A tray with a satellite terminal, about 2 kg together, rides on top of a vehicle's camera arch, and a side piece at each end ties it to the arch's 35 mm square steel crossbar. Measured from the middle of the tray's underside (y rearward, z up, in mm), the bar is centred at y -18 with its top at z -47; the tray is 335 long and 26 high and has M6 threads in its side at y -102, -38 and 118, all at z 15, and an M6 stop screw sits at (30, -22). A steel cross web stands on the bar between both side pieces; the vehicle crosses rough ground in all weathers, and 120 side pieces are needed a year.

The load is small, but the tray sits 47 mm above the bar and reaches well past it both ways. A flat upright plate is stiff in just that direction. It is laser cut from 2.5 mm S235, so that it can be welded to bar and web.

Its foot has a notch 35.2 mm wide and 16 mm deep. The plate drops over the bar, which sets its height, its place fore and aft and its tilt before welding and gives it weld edges on three sides. Along the bar it can still slide; there the ends of the cross web set the distance between the two plates.

Above, it is 331 mm long and ends level with the tray's top edge, so it backs nearly the whole of the tray's side. It narrows toward the bar, with 10 mm radii at the corners.

Two 6.6 mm holes take the middle and rear tray screws. The front screw stands in one end of a curved slot, 7 mm wide, and the stop screw in the other.

The model, in OpenSCAD:

```openscad
// Tray cheek. Counts from the middle of the tray's underside; the notch sits on the crossbar. Drawn lying flat: x runs rearward, y up, and z through the thickness.

$fn = 96;

BAR = 35;
BAR_Y = 520;
BAR_TOP = 1216;
TRAY = [394, 335];
TRAY_H = 26;
TRAY_Y = 538;
TRAY_Z = 1263;
TRAY_BOLT_Y = [-102, -38, 118];
TRAY_BOLT_UP = 15;
CHEEK_T = 2.5;
CHEEK_DOWN = 63;
CHEEK_SLOT = [[TRAY_BOLT_Y[0], TRAY_BOLT_UP], [-62, -13], [30, -22]];  // the tray's first screw stands at its front end, and a stop screw at its rear end
SLOT_W = 7;
CLEAR_6 = 6.6;
eps = 0.01;

y = TRAY[1] / 2 - 2;
bar = BAR_Y - TRAY_Y;
top = BAR_TOP - TRAY_Z;
low = -CHEEK_DOWN;

function unit(v) = v / norm(v);
function angle(v) = atan2(v[1], v[0]);
function arc(centre, r, from, sweep, steps) =
    [for (i = [0:steps]) centre + r * [cos(from + sweep * i / steps), sin(from + sweep * i / steps)]];

// The points of one corner, rounded to r
function corner(before, here, after, r) =
    r == 0 ? [here] :
    let (
        back = unit(before - here),
        on = unit(after - here),
        half = acos(back * on) / 2,
        centre = here + unit(back + on) * r / sin(half),
        first = here + back * r / tan(half),
        sweep = -sign(cross(back, on)) * (180 - 2 * half)
    )
    arc(centre, r, angle(first - centre), sweep, 24);

// The centre of the circle through three points
function circle_centre(a, b, c) =
    let (u = b - a, v = c - a)
    a + [v[1] * (u * u) - u[1] * (v * v), u[0] * (v * v) - v[0] * (u * u)] / (2 * cross(u, v));

// A face through [x, y, corner radius]
module outline(points) {
    n = len(points);
    spots = [for (p = points) [p[0], p[1]]];
    polygon([for (k = [0:n - 1])
        each corner(spots[(k + n - 1) % n], spots[k], spots[(k + 1) % n], points[k][2])]);
}

// A round-ended slot along the arc through three points, bulging downwards
module arc_slot(points, width) {
    centre = circle_centre(points[0], points[1], points[2]);
    r = norm(points[0] - centre);
    from = angle(points[0] - centre);
    to = angle(points[2] - centre);
    polygon(concat(
        arc(centre, r + width / 2, from, to - from, 96),
        arc(points[2], width / 2, to + 5, 170, 34),
        arc(centre, r - width / 2, to, from - to, 96),
        arc(points[0], width / 2, from + 185, 170, 34)
    ));
}

module cheek() {
    difference() {
        linear_extrude(CHEEK_T)
            outline([
                [-y, TRAY_H, 3],
                [-y, -13, 10],
                [23 - y, low, 10],
                [bar - BAR / 2 - 0.1, low, 0],
                [bar - BAR / 2 - 0.1, top, 2],
                [bar + BAR / 2 + 0.1, top, 2],
                [bar + BAR / 2 + 0.1, low, 0],
                [y - 48, low, 10],
                [y, -20, 10],
                [y, TRAY_H, 3]
            ]);
        for (i = [1:2])
            translate([TRAY_BOLT_Y[i], TRAY_BOLT_UP, -eps])
                cylinder(d = CLEAR_6, h = CHEEK_T + 2 * eps);
        translate([0, 0, -eps])
            linear_extrude(CHEEK_T + 2 * eps)
                arc_slot(CHEEK_SLOT, SLOT_W);
    }
}

cheek();
```
